The hand's half of a quick-release prosthetic wrist bolts to the hand's platform at z = 0 and plugs into a 36 mm bore in the forearm, from z −5.1 to −23.6. On the platform are a pilot of 29.9 by 1 mm and M2.5 threads on a radius of 20.7 mm at 65°, 110°, 155° and opposite. The connector carries a lock ring (thread M25 × 0.75, bore 25.2 mm, from −13 to −23.5); a ball cage that slides its top from −9.7 to −8.3 on two keys 4.3 mm wide and 3 mm high, at 0° and 180°; six springs, 3.4 mm across and 7.4 mm long, on the cage at radius 15.4 mm, at 45°, 90°, 135° and opposite; three M4 × 9 ball plungers at radius 9.2 mm, at 60°, 180° and 300°, level with −23.5; and an electrical socket 10 mm across with a 13 mm head resting at −17.5. It bears a pull of 883 N, 19 mm off the axis; 150 a year.

A pull of 883 N and many fine diameters on one axis ask for a turned part in 7075-T6. It is turned from both ends and then milled.

The 47 mm flange is 3.5 mm thick. Its screws go in from the forearm side, just outside the 35.94 mm land that guides the connector in the 36 mm bore. A 30 mm recess centres it on the platform.

Below the land the core steps down to 27 mm, so the cage can slide round it. A 25.17 mm pilot centres the lock ring, since the M25 thread alone would not. The core is bored to 22.6 mm for the cable. Its thinnest section, under the thread, carries 883 N / 55 mm² = 16 MPa, and the offset adds at most 54 MPa in bending.

The last 6 mm stay solid, to hold the plungers and the electrical socket. Spring pockets run 6 mm into the land and leave 1.1 mm under the recess. The keyways are 3.2 mm deep, so the lifted cage meets the land before its keys touch bottom.

CAD program (build123d, mm):

```python
"""Wrist connector."""

import math
from build123d import *

RUN = 0.03
BOND = 0.05
LEAD_IN = 0.3
PILOT_H = 1
FLANGE_SCREW_R, FLANGE_SCREW_ANGLES = 20.7, (25, 70, 115)  # in the hand's x and z, with z out of the palm, and the same opposite
FLANGE_D, FLANGE_T, BARREL_D, BARREL_END, LAND_END = 47, 3.5, 36, -23.5, -8.3
PILOT_D, BARREL_BORE, BARREL_FLOOR = 30, 24.6, -17.5
CORE_D = 27
CORE_END = -13
CORE_BORE = 22.6
CORE_PILOT_D = 25.2
CORE_PILOT_END = -15
CORE_THREAD = 25
LIFT = 1.4
KEY_W = 4.4
KEY_H = 3
CAGE_TOP = LAND_END - LIFT
LOCK_SPRING_D = 3.4
LOCK_SPRING_FITTED = 7.4
LOCK_SPRING_R, LOCK_SPRING_ANGLES = 15.4, (45, 90, 135)  # and the same opposite
DETENT_R = 9.2
PLUNGERS = 3
JACK_D = 10
BALL_PLUNGER_D = 4  # thread, M
UP = (Align.CENTER, Align.CENTER, Align.MIN)
CUT = Mode.SUBTRACT
Z = Vector(0, 0, 1)
SIDES = (1, -1)


def facing(origin, z_dir, x_dir=None):
    return Location(Plane(origin, x_dir=x_dir, z_dir=z_dir))


def polar(radius, degrees):
    return radius * math.cos(math.radians(degrees)), radius * math.sin(math.radians(degrees))


def boss(start, way, d, length, mode=Mode.ADD, at=Location()):
    with Locations(at * facing(start, way)):
        Cylinder(d / 2, length, align=UP, mode=mode)


def bore(start, way, d, depth, at=Location()):
    boss(start, way, d, depth, CUT, at)


def turned(profile, mode=Mode.ADD):
    """Revolves (diameter, z) corners about z."""
    revolve(Face(Wire.make_polygon([(d / 2, 0, z) for d, z in profile])), Axis.Z, mode=mode)


FLANGE_HOLES = [polar(s * FLANGE_SCREW_R, angle) for s in SIDES for angle in FLANGE_SCREW_ANGLES]  # the hand's x and z; its z is the connector's -y
LAND_D = BARREL_D - 2 * RUN
CONNECTOR_OUTSIDE = [(CORE_THREAD - 1, BARREL_END), (CORE_THREAD, BARREL_END + 0.5), (CORE_THREAD, CORE_PILOT_END), (CORE_PILOT_D - RUN, CORE_PILOT_END + LEAD_IN),
                     (CORE_PILOT_D - RUN, CORE_END), (CORE_D, CORE_END), (CORE_D, LAND_END), (LAND_D - 2 * LEAD_IN, LAND_END), (LAND_D, LAND_END + LEAD_IN),
                     (LAND_D, -FLANGE_T), (FLANGE_D - 0.8, -FLANGE_T), (FLANGE_D, 0.4 - FLANGE_T), (FLANGE_D, 0)]
CONNECTOR_INSIDE = [(PILOT_D + 2 * LEAD_IN, 0), (PILOT_D, -LEAD_IN), (PILOT_D, -PILOT_H - 0.2), (BARREL_BORE + 2, -PILOT_H - 0.2), (BARREL_BORE, -PILOT_H - 1.2),
                    (BARREL_BORE, LAND_END + 2), (CORE_BORE, LAND_END + 1), (CORE_BORE, BARREL_FLOOR), (JACK_D + BOND, BARREL_FLOOR)]
PLUNGER_HOLES = [polar(DETENT_R, 60 + k * 360 / PLUNGERS) for k in range(PLUNGERS)]
CONNECTOR_HOLES = [(x, -z) for x, z in FLANGE_HOLES]
SPRING_POCKETS = [polar(s * LOCK_SPRING_R, angle) for s in SIDES for angle in LOCK_SPRING_ANGLES]
KEYWAY_END = LAND_END + KEY_H + 0.2

with BuildPart() as connector:
    turned([*CONNECTOR_OUTSIDE, *CONNECTOR_INSIDE, (JACK_D + BOND, BARREL_END)])
    for spot in SPRING_POCKETS:
        bore((*spot, CAGE_TOP), Z, LOCK_SPRING_D + 0.2, LOCK_SPRING_FITTED)
    with BuildSketch(Plane.XY.offset(LAND_END)):  # ways for the cage's keys
        with GridLocations(BARREL_D, 1, 2, 1):
            SlotOverall(BARREL_D - CORE_D - 0.2, KEY_W)
    extrude(amount=KEYWAY_END - LAND_END, mode=CUT)
    with Locations(*PLUNGER_HOLES):
        Hole(BALL_PLUNGER_D / 2)
    with Locations(*CONNECTOR_HOLES):
        Hole(1.35)

result = connector.part
```
